- Two of these carry a control cabinet on a moving carriage, one near the back and one near the door.
- Cabinet: about 50 kg, 480 wide, sheet floor 1.9 thick. Datum: the middle of its width.
- The feet lie across the width, centred 46 and 296 from the back. A cable entry in the floor, 104 across, is centred 131 from the back.
- Deck below: 7.94 plate with M8 threads 256 either side of the middle.
- Screws: M8 x 25, driven from above with the cabinet in place.
- Screw heads 2.75 high stand out under the cabinet's floor.
- Motion: starts and stops at 0.5 m/s. 240 a year.

The screws lie outside the cabinet, so the foot must stick out on both sides. A plain bar does that: 40 x 16 flat in S235, sawn to 540 and welded under the floor. It extends 30 beyond each wall.

Each end has one 9 mm hole, 256 from the middle. That puts the 13 mm screw head 9.5 clear of the cabinet's side, enough for a key, with 14 from hole centre to bar end.

The 16 mm height suits the screw: 25 long less 16 leaves 9, which uses the full deck thickness. It also lifts the floor well clear of the screw heads beneath. The 40 width stiffens the thin floor along its whole length, yet leaves 13 mm to the cable entry. Nothing needs bending or milling, only two drilled holes.

CAD program (CadQuery, mm):

```python
"""Cabinet foot."""

import cadquery as cq

CLEAR = {3: 3.4, 4: 4.5, 5: 5.5, 6: 6.6, 8: 9, 10: 11, 12: 13.5, 16: 18}
CABINET_W = 480
CABINET_FEET = 16

CABINET_FOOT_W = 40
CABINET_FOOT_HOLES = [(0, s * (CABINET_W / 2 + 16)) for s in (-1, 1)]
CABINET_FOOT_L = CABINET_W + 60


def make_cabinet_foot():
    return (
        cq.Workplane("XY")
        .box(CABINET_FOOT_W, CABINET_FOOT_L, CABINET_FEET)
        .faces(">Z")
        .workplane(origin=(0, 0, 0))
        .pushPoints(CABINET_FOOT_HOLES)
        .hole(CLEAR[8])
    )


result = make_cabinet_foot()
```
